- Travels with a gripper jaw and tells an inductive switch that a part is held. 600 a year.
- Datum: jaw nose x = 0, outward; jaw underside z = 0.
- Switch: axis 35 mm from the gripper's centre, face at z −3, range 1.5 mm on steel. On with the target over its axis, off with the edge 1.5 mm clear.
- Jaw nose: radius 4 closed empty, 6 to 9 holding a part, 12 open. The signal is wanted only with a part.
- Jaw slot: 12.4 wide, z 2 to 6, from a round end at x 20.8 to the jaw's end at x 38; neck 8.4 wide below.
- A way 8.1 wide and 2.4 deep runs under the jaw.
- Fine setting from the outer end by an M3 x 16 set screw against the slot's end. M3 screws in the jaw lock it from both sides at x 34.
- A small block is screwed to the outer end: two M2.5, 8 apart, at z 4. A hole midway between them, at z 3.4, lets a key through to the set screw.

The switch's range is rated on steel, so this is free-cutting steel, milled from square bar and blackened.

The switching part is a vane under the slide. Jaw travel is 8 mm, and the switch needs 1.5 mm of clearance at each end to be off, so the vane is 5 mm long. It stands 2 mm below the jaw, which gives a 1 mm gap. The rest of the piece stays above the underside, out of range.

The slide is 12.2 x 3.8 mm, with 0.2 mm of play each way, and a 7.4 mm rib follows the slot's neck. It is 14.5 mm long, cut off square at its inner end. An M3 thread there takes the setting screw; from the outer end an 8 mm length is opened to 3.2 mm, so only the inner part is tapped. Two M2.5 threads beside it take the block.

CAD program (CadQuery, mm):

```python
"""Target. Reports the grip. The screw in its nose bears on the end of the jaw's slot and jacks it outward; the jaw's two set screws lock it.

x = 0 is the centre of the slide's round end: x 27 from the jaw's nose when pushed right in, 28 as set. z = 0 is the jaw's underside.
"""

from math import radians, tan
import cadquery as cq

EDGE = 0.4
PITCH = {2.5: 0.45, 3: 0.5, 4: 0.7, 5: 0.8}
THREAD_LEAD = 0.2
HSS_POINT = 118
JAW_L = 38
SLOT_H = 4
SLOT_Z = 4
SLOT_FLOOR = SLOT_Z - SLOT_H / 2
SLOT_X = 27  # centre of the round end of the target's slot
LOCK_SCREW = 3
TARGET_W, TARGET_T = 12.2, 3.8
VANE_L, VANE_W, VANE_CORNER, VANE_PROUD = 5, 7.4, 2.4, 2  # only the vane comes within the sensor's range
TARGET_L, TARGET_VANE_X = JAW_L - SLOT_X, -1
ADJUSTER_Z = 3.4
ADJUSTER_WAY_D = 3.2
ADJUSTER_WAY_DEPTH = 8
BLOCK_SCREW = 2.5
BLOCK_SCREW_PITCH = 8
TARGET_THREAD, TARGET_DRILLED = 4.8, 5.8


def tap_drill(size):
    return round(size - PITCH[size], 2)


def point_length(d, point):
    return d / 2 / tan(radians(point / 2))


def tapped_hole(size, thread, drilled, point):
    """A tapped hole along -x: lead-in, thread at its major diameter, and the tap drill's hole beyond."""
    r, core = size / 2, tap_drill(size)
    return (
        cq.Workplane("XY")
        .polyline([
            (0, 0),
            (0, r + THREAD_LEAD),
            (-THREAD_LEAD, r),
            (-thread, r),
            (-thread, core / 2),
            (-drilled, core / 2),
            (-drilled - point_length(core, point), 0),
        ])
        .close()
        .revolve(360, (0, 0), (1, 0))
    )


def rib(start, end, z, height):
    return (
        cq.Workplane("XY")
        .box(end - start, VANE_W, height, centered=(False, True, False))
        .edges("|Z")
        .fillet(VANE_CORNER)
        .translate((start, 0, z))
    )


start = TARGET_VANE_X - VANE_L / 2

# Round at its inner end like the slot, and cut off square where that would stand beyond start.
slide = (
    cq.Workplane("XY", origin=(0, 0, SLOT_FLOOR))
    .moveTo(0, -TARGET_W / 2)
    .lineTo(TARGET_L, -TARGET_W / 2)
    .lineTo(TARGET_L, TARGET_W / 2)
    .lineTo(0, TARGET_W / 2)
    .threePointArc((-TARGET_W / 2, 0), (0, -TARGET_W / 2))
    .close()
    .extrude(TARGET_T)
    .edges("|Z and >X")
    .fillet(EDGE)
    .cut(cq.Workplane("YZ", origin=(start, 0, 0)).rect(2 * TARGET_W, 2 * TARGET_W).extrude(-TARGET_W))
)

# A slide for the jaw's T-slot, a rib in the slot's neck, and on that the vane that passes over the sensor.
target = (
    slide
    .union(rib(start, TARGET_L, 0, SLOT_FLOOR))
    .union(rib(start, start + VANE_L, -VANE_PROUD, VANE_PROUD))
)

block_screw = tapped_hole(BLOCK_SCREW, TARGET_THREAD, TARGET_DRILLED, HSS_POINT)
for y in (-BLOCK_SCREW_PITCH / 2, BLOCK_SCREW_PITCH / 2):
    target = target.cut(block_screw.translate((TARGET_L, y, SLOT_Z)))

target = (
    target.faces(">X")
    .workplane(origin=(TARGET_L, 0, ADJUSTER_Z))
    .cboreHole(LOCK_SCREW, ADJUSTER_WAY_D, ADJUSTER_WAY_DEPTH)
)

result = target
```
